The tool flange of a robot turns in a crossed-roller bearing, 60 × 90 × 13 mm, whose outer ring is split in two halves. Hold that ring in the wrist casting, press its halves together, and carry the seal that keeps the grease in.

Datum: the casting's end face, outward positive. The bearing lies in a 90 mm bore, its outer ring 2 mm below the face. The casting is 106 mm across and its rim is free for fixings. The ring's halves may be touched only outside 82 mm. The flange has a 70 mm seal track, and widens to 83 mm at +10. The seal is 70 × 80 × 5.

The tool hangs from this joint: 10 kg, with up to 20 N m of tilt. Dust and splashes reach it. 1,500 a year.

One turned ring can do all three jobs. It is cut from 6061 tube, as it is light at the end of the arm and sees little load.

A spigot just under 90 mm reaches 2 mm into the bore and meets the bearing. It is relieved to 82 mm, so it touches only the outer ring. The flange stops 0.5 mm short of the casting; the screws therefore squeeze the ring's halves and not the casting. Liquid gasket closes the gap.

The seal sits in an 80 mm pocket against a shoulder bored to 77 mm. The ring ends 9 mm from the face and leaves 1 mm to the turning flange.

Eight M3 screws on 97.5 mm hold it, their heads in counterbores 3.5 mm deep. Tilt and weight put 4 × 20 / (8 × 0.0975) + 98 / 8 = 115 N on the worst one, which is little for an M3.

The model, in CadQuery:

```python
"""J6 retainer. Z = 0 is the casting's end face, and Z runs into the casting, so the brief's outward is -Z here.

WRIST_FOOT and J6_BEARING_Z are that face and the bearing's outer side, measured from the wrist's centre.
"""

import cadquery as cq

PLAY = 0.04  # off a spigot that slides into its pilot
PROUD = 0.5  # the gap under a retainer, so that its screws squeeze the bearing's ring
J6_BEARING = (60, 90, 13)
J6_SEAL = (70, 80, 5)
WRIST_FOOT = -65
WRIST_RING_D = 106
CROWN_BACK = 50
J6_BEARING_Z = -CROWN_BACK - J6_BEARING[2]
RETAINER_SPIGOT = J6_BEARING_Z - WRIST_FOOT  # it presses the halves of the outer ring together

# (diameter, z)
outer = [
    (104, -9),
    (WRIST_RING_D, -8),
    (WRIST_RING_D, -PROUD),
    (J6_BEARING[1] - 2 * PLAY, -PROUD),
    (J6_BEARING[1] - 2 * PLAY, RETAINER_SPIGOT - 0.3),
    (89.4, RETAINER_SPIGOT),
]
inner = [
    (81, -9),
    (J6_SEAL[1], -8.5),
    (J6_SEAL[1], -3),
    (77, -3),
    (77, 1),
    (82, 1),
    (82, RETAINER_SPIGOT),
]

result = (
    cq.Workplane("XZ")
    .polyline([(d / 2, z) for d, z in outer + inner[::-1]])
    .close()
    .revolve(360, (0, 0, 0), (0, 1, 0))
    # eight M3 cap screws, with their heads sunk in the outward face
    .faces("<Z")
    .workplane(origin=(0, 0, 0))
    .polarArray(97.5 / 2, 22.5, 360, 8)
    .cboreHole(3.4, 6, 3.5)
)
```
